Design the stator core of a four-pole, three-phase motor: 400 V, 50 Hz, 0.55 kW, 3.9 Nm, fan-cooled and running two shifts a day.

Inside it turns a rotor 65.4 mm across and 75 mm long; the air gap is to be 0.3 mm. Outside is an aluminium frame with a 108 mm H7 bore, shrunk over the core down to a shoulder of 106 mm bore. A 4 mm pin stands 1.5 mm into that bore, 60 mm beyond the shoulder, to stop the core from turning when the frame is warm.

The winding lies in 24 places, each with 112 turns of 0.58 mm wire. Allow 0.3 mm for insulation at the sides, 0.5 mm at the bottom and 0.4 mm for a wedge at the mouth. Its heads stand out 25 mm at each end. We make 5,000 motors a year.

The field alternates at 50 Hz, so a solid ring would heat up with eddy currents. It is built from 150 stamped sheets of 0.5 mm electrical steel, interlocked in the die, 75 mm in all.

The bore is 66 mm, for a 0.3 mm gap all round. The 24 slots give two for each pole and phase. They widen outward, so the teeth between them stay about 4.2 mm wide. Each slot has about 72 mm² for 30 mm² of copper, plus enamel, liner and wedge.

Six teeth feed each pole, and their flux splits two ways behind the slots. That asks for 6 x 4.2 x 0.64 / 2 = 8.1 mm of steel, and there is 8.3 mm.

The outside is ground to 108.09 mm for the shrink fit. A groove 4.3 mm wide and 1.9 mm deep lets the core slide past the pin. It narrows the steel to about 6.8 mm at one tooth.

The model, in FreeCAD:

```python
"""Stator core."""

import FreeCAD as App
import Part
from FreeCAD import Vector

FRAME_BORE = 108
BARREL_R = 57.5
CORE_L = 75
SHRINK_FIT = 0.09
STATOR_BORE = 66
SLOTS = 24
SLOT = [(33.8, 2.35), (45.7, 3.85)]  # radius and half width
PIN_D = 4
PIN_L = 5

Z = Vector(0, 0, 1)


def stator_slots():
    """The slots of the core, with their mouths into the bore."""
    (r0, w0), (r1, w1) = SLOT
    mouth_r, mouth_w = STATOR_BORE / 2 - 4 / 2, 2.2 / 2
    points = [
        (mouth_r, -mouth_w), (r0, -mouth_w), (r0, -w0), (r1, -w1),
        (r1, w1), (r0, w0), (r0, mouth_w), (mouth_r, mouth_w),
    ]
    corners = [Vector(x, y, 0) for x, y in points]
    slot = Part.Face(Part.makePolygon(corners + corners[:1])).extrude(Z * CORE_L)
    floor_edges = [e for e in slot.Edges
                   if e.BoundBox.ZLength > CORE_L / 2 and e.CenterOfMass.x > r1 - 0.01]
    slot = slot.makeFillet(2, floor_edges)
    return [slot.rotated(Vector(), Z, (i + 0.5) * 360 / SLOTS) for i in range(SLOTS)]


core = Part.makeCylinder((FRAME_BORE + SHRINK_FIT) / 2, CORE_L)

# the bore's seam is turned into a slot mouth
bore = Part.makeCylinder(STATOR_BORE / 2, CORE_L).rotated(Vector(), Z, 180 / SLOTS)

# the groove that runs onto the frame's pin
groove_l, groove_w = 2 * PIN_L + 0.8, PIN_D + 0.3
groove = Part.makeBox(groove_l, groove_w, CORE_L,
                      Vector(BARREL_R - groove_l / 2, -groove_w / 2, 0))
groove = groove.makeFillet(0.4, [e for e in groove.Edges if e.BoundBox.ZLength > CORE_L / 2])

core = core.cut(bore)
for slot in stator_slots():
    core = core.cut(slot)
core = core.cut(groove)

result = core.removeSplitter()
Part.show(result)
```
